- Oil outlet low on the front of a transformer tank. It takes a shut-off plug and, over that, a sealed cap.
- All distances are outward from the wall's outer face. The wall is 4 mm thick, with a 28 mm hole.
- Plug, when shut: a 45° cone, 8 mm across at 12 mm and 15 mm across at 15.5 mm; a 15 mm nose behind it with a 6 mm cross hole at 24 mm; M20 × 1.5 from 32 to 52 mm; the head's underside at 55 mm. Backed off, it passes oil through the cross hole and an 8 mm bore.
- Cap: M30 × 1.5, 42 mm across. Its mouth lands at 30 mm on a flat seal, 28 × 35 × 2 mm. Its thread ends at 57 mm.
- An M4 × 6 screw beside the cap's mouth holds the wire of a tamper seal.
- Loads: 0.5 bar of oil, and about 25 Nm on plug or cap.
- Outdoors. 500 a year.

Two closures share one axis, so this is a turned S235 body with a thread inside for the plug and another outside for the cap. A 27.6 mm spigot centres it in the wall's hole for welding.

- **Seat:** the 12 mm bore ends in a narrow 45° land at 14 mm, where the plug's cone is also 12 mm across. Metal closes on metal there. The body ends at 52 mm, 3 mm short of the plug's head, so the cone seats first.
- **Chamber, 18.5 mm:** round the 15 mm nose it leaves 92 mm² for oil, more than the 50 mm² of the plug's bore.
- **Shoulder, 42 mm across at 30 mm:** the cap lands on it. The thread's relief is 27.7 mm across, so the 28 mm seal lies flat against the shoulder.
- **Wall between the threads:** 3.85 mm at its thinnest, between that relief and the M20 thread. A torque of 25 Nm puts 25,000/(2π × 11.9² × 3.85) = 7 MPa of shear in it.
- **Screw hole:** M4, drilled from the side at 23 mm. It stops 1.8 mm short of the chamber, so it cannot leak.

The model, in FreeCAD:

```python
"""Drain stub. Welded body: a conical seat for the plug, M20 x 1.5 inside and M30 x 1.5 outside."""

import math
import FreeCAD as App
import Part
from FreeCAD import Vector

COARSE = {4: 0.7, 5: 0.8, 8: 1.25, 10: 1.5, 12: 1.75}
FINE = 1.5
RELIEF_W, RELIEF_DEPTH = 3, 1.15  # DIN 76 relief of the fine threads
LEAD_IN, MOUTH = 1, 0.5  # chamfer at a thread's tip; countersink beyond its major radius
DRILL_POINT = 0.3  # length of a drill's point, in diameters
PAN_T = 4
DRAIN_D = 42
DRAIN_SPIGOT = 28
DRAIN_SHOULDER = 30
DRAIN_END = 52
DRAIN_THREAD, DRAIN_BORE, DRAIN_SEAT, SEAT_LAND, DRAIN_TAPPED = 30, 12, 14, 0.5, 26
PLUG_THREAD = 20
SEAL_SCREW = 4
SEAL_SCREW_AT = 23
SEAL_SCREW_TAPPED = 7.5
SEAL_SCREW_DRILLED = 9


def half_section(*corners):
    """The section (radius, z) of a round piece."""
    points = [Vector(x, 0, z) for x, z in corners]
    return Part.Face(Part.makePolygon(points + points[:1]))


def threaded_end(d, shoulder, tip, relief=RELIEF_W, depth=RELIEF_DEPTH, lead=LEAD_IN):
    """Corners of an outside thread, from the relief at its shoulder to its chamfered tip."""
    way, r = math.copysign(1, tip - shoulder), d / 2
    return [(r - depth, shoulder), (r - depth, shoulder + way * relief), (r, shoulder + way * (relief + depth)), (r, tip - way * lead), (r - lead, tip)]


def blind_hole(d, depth, tapped=0):
    """A drilled hole from z = 0 downward, with its point; d is the thread if it is tapped."""
    core = d - COARSE[d] if tapped else d
    down = Vector(0, 0, -1)
    hole = Part.makeCylinder(core / 2, depth, Vector(0, 0, 0), down)
    hole = hole.fuse(Part.makeCone(core / 2, 0, DRILL_POINT * core, Vector(0, 0, -depth), down))
    if tapped:
        hole = hole.fuse(Part.makeCylinder(d / 2, tapped, Vector(0, 0, 0), down))
    return hole.removeSplitter()


r, spigot, bore, tapped = DRAIN_D / 2, DRAIN_SPIGOT / 2 - 0.2, DRAIN_BORE / 2, PLUG_THREAD / 2
chamber, thread_from, floor = tapped - FINE / 2, DRAIN_END - DRAIN_TAPPED, DRAIN_SEAT + SEAT_LAND
section = half_section((bore, -PAN_T), (spigot - 0.5, -PAN_T), (spigot, 0.5 - PAN_T), (spigot, 0), (r, 0), (r, DRAIN_SHOULDER - MOUTH), (r - MOUTH, DRAIN_SHOULDER),
                       *threaded_end(DRAIN_THREAD, DRAIN_SHOULDER, DRAIN_END), (tapped + MOUTH, DRAIN_END), (tapped, DRAIN_END - MOUTH),
                       (tapped, thread_from), (chamber, thread_from), (chamber, floor), (bore + SEAT_LAND, floor), (bore, DRAIN_SEAT))
stub = section.revolve(Vector(0, 0, 0), Vector(0, 0, 1), 360)

hole = blind_hole(SEAL_SCREW, SEAL_SCREW_DRILLED, SEAL_SCREW_TAPPED)  # for the tamper seal's screw
hole.Placement = App.Placement(Vector(r, 0, SEAL_SCREW_AT), App.Rotation(Vector(0, 1, 0), 90))
stub = stub.cut(hole)

result = stub
Part.show(result)
```
